One sheet of a servo motor's stator stack, 110 mm long in all. Sizes are from the motor's axis.
- Inside it turns a six-pole magnet rotor, 104 mm across, at up to 3,000 rpm, with about 0.8 T in the gap.
- Three-phase winding: nine coils, each spanning one pole, one coil side to a slot. A coil has 24 turns of four 1.06 mm wires, fed in from the bore. Slot liners are 0.3 thick, lapped double under a wedge 1.5 x 9.6.
- The stack sits in an aluminium housing with a bore of 170, put on hot. It must hold 108 Nm with the housing at 100 °C, without pins.
- Sheets must line up in the stacking fixture.
- 660,000 sheets a year.

Nine coils have 18 sides, so the sheet has 18 slots. At 660,000 a year it is stamped in a progressive die, from 0.5 mm M400-50A; the field changes at only 150 Hz.

The bore is 106, which leaves 1 mm to the rotor. The teeth have parallel sides 9.5 apart: each gathers the flux of an 18.5 mm pitch, so it carries 0.8 x 18.5 / 9.5 = 1.56 T. The slots end at 73 mm radius and leave about 12 mm of yoke.

Inside its liner a slot offers about 195 mm², and 96 wires hold 85 mm² of copper. That is 43%, which can still be wound. The 3 mm mouth lets the wires in, and the lips beside it hold the wedge.

The outside is 170.25. The housing outgrows it by 0.002 a kelvin, so about 0.095 of interference is left at 100 °C. A notch 4 wide clocks the sheets. It lies behind a tooth, away from the slot bottoms.

The model, in CadQuery:

```python
"""Stator lamination."""

from math import cos, radians, tan
import cadquery as cq

SHEET_T = 0.5
STATOR_D, STATOR_BORE = 170, 106
STATOR_GRIP = 0.25
SLOTS, FIRST_SLOT, TOOTH_W, SLOT_MOUTH, SLOT_FROM, SLOT_TO = 18, 50, 9.5, 3, 55, 73
SLOT_PITCH = 360 / SLOTS
SLOT_CORNER_R = 2.5


def slot_half_width(x):
    """The teeth have parallel sides."""
    half = radians(SLOT_PITCH / 2)
    return x * tan(half) - TOOTH_W / 2 / cos(half)


SLOT_PUNCH = [
    (STATOR_BORE / 2 - 1, -SLOT_MOUTH / 2),
    (SLOT_FROM, -SLOT_MOUTH / 2),
    (SLOT_FROM, -slot_half_width(SLOT_FROM)),
    (SLOT_TO, -slot_half_width(SLOT_TO)),
    (SLOT_TO, slot_half_width(SLOT_TO)),
    (SLOT_FROM, slot_half_width(SLOT_FROM)),
    (SLOT_FROM, SLOT_MOUTH / 2),
    (STATOR_BORE / 2 - 1, SLOT_MOUTH / 2),
]
NOTCH_FROM, NOTCH_W = 83, 4  # behind a tooth; clocks the sheets in the stacking and shrinking fixtures

slot = (
    cq.Workplane("XY")
    .polyline(SLOT_PUNCH)
    .close()
    .extrude(SHEET_T)
    .edges("|Z and >X")
    .fillet(SLOT_CORNER_R)
)
slots = (
    cq.Workplane("XY")
    .polarArray(0, FIRST_SLOT, 360, SLOTS)
    .eachpoint(lambda loc: slot.val().moved(loc))
)
notch = cq.Workplane("XY", origin=(NOTCH_FROM, 0, 0)).box(
    10, NOTCH_W, SHEET_T, centered=(False, True, False)
)

sheet = (
    cq.Workplane("XY")
    .circle((STATOR_D + STATOR_GRIP) / 2)
    .circle(STATOR_BORE / 2)
    .extrude(SHEET_T)
    .cut(slots)
    .cut(notch)
)

result = sheet
```
